We need a carrier between a robot's wrist body, an aluminium casting, and the reducer that tilts the wrist. It also holds the reducer's input shaft. Measure from the reducer's mounting flange toward the wrist body.

- 0: reducer flange, 189 across, sixteen M8 screws on 174; its body, 160 across, reaches to 30.
- 17 to 32: a dust seal for a 190 shaft turns round the outside. It is pushed on from the wrist body's side.
- 54: face of the wrist body, with a pilot bore of 158, 7 deep, the same sixteen M8 threads, and a room 122 wide behind.
- 43 to 67: two bearings 6908 (40 × 62 × 12) side by side, to be kept from sliding out at 67.

Grease must pass between the reducer and that room. The torque peaks at 1,900 N m. Mass counts here, at the end of the arm. 300 a year.

All the interfaces are round and on one axis, so this is a turned piece. In 6061-T6 it weighs 2.4 kg; steel would weigh 7.

The outside is the seal's track, 190 across. Bare aluminium would wear under the lip, so it is hard anodised. At the wrist body's end a slope of 1.5 over 6 mm leads the lip on. Seal track, pilot and bearing seat are cut in one chucking, so that they run true to each other.

Inside, the reducer's body sits in a 160 bore, 32 deep. A nose of 90 reaches on to 67, so that the seat holds both bearings over their full width, and three M6 threads in its end take washers that keep them in.

The sixteen screws pass right through into the wrist body. At 17 kN each they hold 16 × 17,000 × 0.15 × 0.087 = 3,550 N m by friction, against 1,900. Three 10 mm holes on a circle of 104, outside the nose, let the grease through.

CAD program (OpenSCAD, mm):

```openscad
// Bend adapter. z runs toward the wrist body; the reducer's mounting flange, the brief's 0, lies at z = 44.

$fn = 240;
eps = 0.01;

CAST_PLAY = 0.15;  // comes off the large pilots in castings
FLOAT = 0.02;  // goes onto the seat of each outer ring that slides, G6
EDGE = 0.5;  // lead-in of turned edges

// reducer, catalogue size RV-80N
REDUCER_BODY = 160;
REDUCER_SEAT = 44;
REDUCER_LENGTH = 74;
CASE_PCD = 174;
CASE_COUNT = 16;

NOSE_RETAINER_PCD = 75;
LARGE_MITRE_BACK = 80;
COVER_FACE = -191;
ADAPTER_D = 190;
ADAPTER_SEAT = 98;
ADAPTER_PILOT = 158;
ADAPTER_PILOT_LONG = 6;
ADAPTER_LEAD = [1.5, 6];  // deep, long
ADAPTER_WAYS_PCD = 104;
GREASE_WAY_D = 10;
M6 = 6;
M6_PITCH = 1;
M6_DEPTH = 12;
M8_CLEAR = 9;
BEARING_OUTSIDE = 62;  // 6908
BEARING_WIDE = 12;

NOSE_D = 90;
NOSE_END = -LARGE_MITRE_BACK;
ADAPTER_FLOOR = REDUCER_LENGTH + 2;
ADAPTER_END = ADAPTER_SEAT + ADAPTER_PILOT_LONG;
ADAPTER_NOSE = NOSE_END - COVER_FACE;
INPUT_BEARINGS_AT = ADAPTER_NOSE - 2 * BEARING_WIDE;


// Places its children evenly on a pitch circle.
module on_circle(pcd, count, start = 0) {
    for (k = [0 : count - 1])
        rotate([0, 0, start + 360 * k / count])
            translate([pcd / 2, 0, 0])
                children();
}

module barrel(d, start, end) {
    translate([0, 0, start])
        cylinder(d = d, h = end - start);
}

module turned_body() {
    r = ADAPTER_D / 2;
    pilot = (ADAPTER_PILOT - CAST_PLAY) / 2;
    nose = NOSE_D / 2;
    body = REDUCER_BODY / 2;
    shoulder = (BEARING_OUTSIDE - 6) / 2;
    seat = (BEARING_OUTSIDE + FLOAT) / 2;

    rotate_extrude()
        polygon([
            // outside
            [r - EDGE, REDUCER_SEAT],
            [r, REDUCER_SEAT + EDGE],
            [r, ADAPTER_SEAT - ADAPTER_LEAD[1]],  // it leads the seal's lip on
            [r - ADAPTER_LEAD[0], ADAPTER_SEAT],
            [pilot, ADAPTER_SEAT],
            [pilot, ADAPTER_END - EDGE],
            [pilot - EDGE, ADAPTER_END],
            [nose, ADAPTER_END],
            [nose, ADAPTER_NOSE - EDGE],
            [nose - EDGE, ADAPTER_NOSE],
            // inside
            [seat + EDGE, ADAPTER_NOSE],
            [seat, ADAPTER_NOSE - EDGE],
            [seat, INPUT_BEARINGS_AT],
            [shoulder + EDGE, INPUT_BEARINGS_AT],
            [shoulder, INPUT_BEARINGS_AT - EDGE],
            [shoulder, ADAPTER_FLOOR + EDGE],
            [shoulder + EDGE, ADAPTER_FLOOR],
            [body, ADAPTER_FLOOR],
            [body, REDUCER_SEAT + EDGE],
            [body + EDGE, REDUCER_SEAT]
        ]);
}

difference() {
    turned_body();

    // case screws
    on_circle(CASE_PCD, CASE_COUNT, 180 / CASE_COUNT)
        barrel(M8_CLEAR, REDUCER_SEAT - eps, ADAPTER_SEAT + eps);

    // grease ways
    on_circle(ADAPTER_WAYS_PCD, 3, -30)
        barrel(GREASE_WAY_D, ADAPTER_FLOOR - eps, ADAPTER_END + eps);

    // retainer screws
    on_circle(NOSE_RETAINER_PCD, 3, 30) {
        barrel(M6, ADAPTER_NOSE - M6_DEPTH, ADAPTER_NOSE + eps);
        barrel(M6 - M6_PITCH, ADAPTER_NOSE - M6_DEPTH - 3 * M6_PITCH, ADAPTER_NOSE + eps);
    }
}
```
